Each foot of a toy robot has a small gear train. This gear takes the motor's speed down first, then drives the next gear. Positions count along its shaft from the foot's middle.

- It spins freely on a fixed steel pin, 2 mm thick, between a pillar's face at 11.7 mm and a lid at 17.3.
- Driver: the motor's nylon pinion, 8 teeth, module 0.5, 20° pressure angle, profile shift +0.35, covering 13 to 17 mm. Centres 11 mm apart.
- Driven: a nylon gear of 34 teeth, same module and angle, shift -0.35, from 12.2 to 14.4 mm. Centres again 11 mm apart.
- Reduce 4.5:1 from the motor, which runs at about 9,000 rpm.
- Pass on up to 4 N mm, with no greasing in service.
- The gear is dropped over the pin by hand.
- 200,000 a year.

The ratio and centres settle the teeth: 36 for the motor's 8, and a pinion of 10 for the next gear's 34, each pair adding up to 44. I mould both sets as one piece, so no joint has to carry torque. Acetal runs well on the steel pin and against its two nylon mates.

The wheel's teeth lie from 14.8 to 17 mm and the pinion's from 11.9 to 14.8, which leaves 0.5 mm of end play in all. A 10-tooth pinion would be badly undercut, so it is shifted by +0.35 and the wheel by -0.35 to suit its mate. At 4 N mm the pinion's teeth carry 4 / 2.5 = 1.6 N, about 6 MPa over 2.2 mm of contact.

The bore is 2.12 mm, which still leaves 1 mm of wall under the pinion's teeth. A funnel at its end finds the pin.

Plastic enters through a pin gate on the wheel's face. The gate sits in a dimple 0.6 mm deep, so its scar can't rub on the lid.

CAD program (FreeCAD, mm):

```python
"""First gear."""

import math
import FreeCAD as App
import Part
from FreeCAD import Vector

OUTER = Vector(1, 0, 0)
PLAY = 0.1
MODULE, SHIFT, BACKLASH = 0.5, 0.35, 0.1
STAGES = [(10, 34, 19), (10, 34, 1), (8, 36, 1)]  # from the axle back to the motor: pinion, wheel, rise of the line of centres
AXLE_D = 2
AXLE_PLAY = 0.12
GEAR_X, GEAR_W = (8, 12.2, 14.8), (3.8, 2.2, 2.2)  # where each wheel's teeth begin, and their width
GATE_R, DIMPLE_D, DIMPLE_H = 5, 3.4, 0.6  # each gear's gate lies in a dimple, so that its scar stays under the running face


def slope(degrees):
    return math.tan(math.radians(degrees))


def polar(r, degrees):
    return r * math.cos(math.radians(degrees)), r * math.sin(math.radians(degrees))


def funnel(throat, mouth, d):
    """A long lead-in to a hole of diameter d, which opens from throat to mouth."""
    beyond = mouth + (mouth - throat) / 2
    length = abs(beyond - throat)
    r = d / 2 - PLAY
    return Part.makeCone(r, r + length * slope(38), length, Vector(throat, 0, 0), Vector(beyond - throat, 0, 0))


def teeth(count, shift, start, width, phase=0):
    """Involute teeth of 20 degrees along x, with a tooth at phase degrees."""
    pitch, pressure = MODULE * count / 2, math.radians(20)
    base, root, tip = pitch * math.cos(pressure), pitch - (1.25 - shift) * MODULE, pitch + (min(1 + shift, 1.15)) * MODULE
    involute = lambda a: math.tan(a) - a
    thick = (MODULE * (math.pi / 2 + 2 * shift * math.tan(pressure)) - BACKLASH / 2) / (2 * pitch) + involute(pressure)
    flank = lambda r: math.degrees(thick - involute(math.acos(min(base / r, 1))))
    at = lambda r, angle: Vector(start, *polar(r, angle))
    edges, step = [], 360 / count
    for middle in (phase + k * step for k in range(count)):
        up, down = ([at(r, middle + way * flank(r)) for r in (root, (root + tip) / 2, tip)] for way in (-1, 1))
        edges += [Part.Arc(*up).toShape(), Part.makeLine(up[2], down[2]), Part.Arc(*down[::-1]).toShape(),
                  Part.makeLine(down[0], at(root, middle + step - flank(root)))]
    return Part.Face(Part.Wire(edges)).extrude(Vector(width, 0, 0))


def wheel_teeth(stage):
    """A gap faces the pinion that drives it."""
    _, count, rise = STAGES[stage]
    return teeth(count, -SHIFT, GEAR_X[stage], GEAR_W[stage], rise + 180 / count)


def pinion_teeth(stage, end):
    count, _, rise = STAGES[stage]
    return teeth(count, SHIFT, GEAR_X[stage] - 0.3, end - GEAR_X[stage] + 0.3, rise + 180)


def gate_dimple(face, way):
    """Sunk into a gear's face at that x, which looks along way."""
    return Part.makeCone(DIMPLE_D / 2, DIMPLE_D / 2 - DIMPLE_H * slope(10), DIMPLE_H, Vector(face, 0, GATE_R), way * -1)


stage = 2

gear = wheel_teeth(stage).fuse(pinion_teeth(stage - 1, GEAR_X[stage])).removeSplitter()
hole, end = AXLE_D + AXLE_PLAY, GEAR_X[stage - 1] - 0.3
gear = gear.cut(Part.makeCylinder(hole / 2, 20, Vector(0, 0, 0), OUTER))
gear = gear.cut(funnel(end + 0.6, end, hole))
gear = gear.cut(gate_dimple(GEAR_X[stage] + GEAR_W[stage], OUTER))

result = gear
Part.show(result)
```
